- Lies under a plastic plate that holds 96 magnets, on a sprung platform in a laboratory stand. It seats the magnets in one plane and closes their flux.
- Datum: centre of the underside, Z up.
- Magnets: 4 mm across, remanence up to 1.25 T, neighbours opposite; 12 x 8 at 9 mm pitch, centred. They stand on the upper face.
- The plastic plate above is 127.76 x 85.48 mm and should shed drips clear of this part.
- Four fixed screw shoulders, 3.98 mm, pass through at X ±58.4, Y ±36.8. Assembly centres this part on the platform's guides within 0.1 mm.
- Round each shoulder a spring, 5.5 mm outside, of 0.5 mm wire, pushes up on the underside with up to 4.4 N.
- At the end of travel the underside lands on a flat aluminium block; one magnet may then bring 100 N.
- Water, 70% ethanol, 4 to 80 °C.
- 300 a year.

Closing flux takes a magnetic steel, and wet wiping asks for a stainless one: 430 is both. A flat part with four holes is quickest laser cut from sheet, then deburred and passivated.

Thickness is 1.5 mm. A magnet's flux enters over 12.6 mm² and spreads out through a rim of π x 4 x 1.5 = 18.8 mm², at about 0.8 T. Corner magnets have neighbours on two sides only, so the steel there runs near saturation. The 100 N blow passes straight through into the block.

The outline is 126 x 84 mm with 2 mm corners, so the plastic plate overhangs it by 0.88 mm at the ends and 0.74 mm at the sides and drips fall clear.

A laser-cut edge is no sliding fit, so the holes are 4.4 mm and clear the shoulders by 0.21 mm when centred. The spring has 0.26 mm of play on the shoulder. Together that is 0.47 mm, less than the 0.55 mm by which the spring overlaps the hole all round, so it cannot slip in.

CAD program (build123d, mm):

```python
"""Support plate."""

from build123d import *

BOLT_X, BOLT_Y = 116.8, 73.6
SUPPORT_L, SUPPORT_W, SUPPORT_T, SUPPORT_R = 126, 84, 1.5, 2
SUPPORT_HOLE_D = 4.4  # clears a bolt's shoulder by less than the spring's wire
BOLTS = [(p.position.X, p.position.Y) for p in GridLocations(BOLT_X, BOLT_Y, 2, 2)]

with BuildPart() as sheet:
    with BuildSketch():
        RectangleRounded(SUPPORT_L, SUPPORT_W, SUPPORT_R)
        with Locations(*BOLTS):
            Circle(SUPPORT_HOLE_D / 2, mode=Mode.SUBTRACT)
    extrude(amount=SUPPORT_T)

result = sheet.part
```
